The outermost fixed electrode of a variable vacuum capacitor, needed 1,500 times a year. Datum: the carrier plate's face, z = 0, positive toward the moving electrode.

- Carrier plate: a rim of 50.9 mm bore up to z = 8.2, with a 1.2 mm inside corner. In the middle is a 16 mm boss with a 0.8 mm root radius. Three 2 mm vents on a 19 mm circle must stay open to the pocket round the boss.
- The next fixed electrode's flat floor lies on this one's floor. It is 46 mm across with a 16.1 mm hole.
- A moving cylinder, 48.4 mm outside, enters from the open side as far as z = 8.1. Keep 0.75 mm or more all round, and overlap it by at least 9 mm.
- The moving electrode's rim comes to z = 19.1; stay 1.5 mm short of it.
- 7.5 kV peak across the gap; vacuum; share of 50 A RMS at 13.56 MHz; one furnace heat at 780 °C.

Rim and moving cylinder leave about half a millimetre for the wall. I draw a cup from 0.4 mm oxygen-free copper, 50.8 mm outside and 50 mm inside. It slips into the rim with 0.1 mm to spare and keeps a 0.8 mm gap, so 7.5 kV gives 9.4 kV/mm. Current at this frequency runs mostly in the outer 0.02 mm, so a thicker wall would carry no more.

The cup is 17.2 mm high. That gives 9.1 mm of overlap and leaves 1.9 mm to the moving rim. The free end is polished, since a burr there would start a discharge.

The outside corner has a 1.2 mm radius, like the plate's, so the floor seats flat for brazing. The hole in the floor is 17.8 mm. It clears the boss's root radius and leaves the pocket open to the vents. The rim alone centres this piece.

At z = 0.4 the boss's root radius is still 16.2 mm across, so a plain 16.1 mm hole in the next electrode would catch on it and stop about 0.12 mm high, too wide a gap to trust to the braze. I'm asking that piece's designer for a 0.3 mm chamfer on the hole, on the side that faces this floor. The hole is then 16.7 mm wide at z = 0.4 and narrows to 16.1 mm at z = 0.7, where the root radius is down to 16.01 mm, so the next floor lies flat on this one. This floor starts at 17.8 mm, so the chamfer takes nothing from the brazed lap.

The part in CadQuery (millimetres):

```python
"""Fixed cylinder A."""

import cadquery as cq

CAN_D = 50.8
CAN_H = 17.2
FOIL = 0.4  # cylinders
BOSS_D = 16
FOOT_PLAY = 1.8  # the first foot sits in the rim and clears the boss

result = (
    cq.Workplane("XY")
    .circle(CAN_D / 2)
    .extrude(CAN_H)
    .faces("<Z")
    .edges()
    .fillet(3 * FOIL)
    .faces(">Z")
    .shell(-FOIL)
    .faces("<Z")
    .workplane(origin=(0, 0, 0))
    .hole(BOSS_D + FOOT_PLAY)
)
```
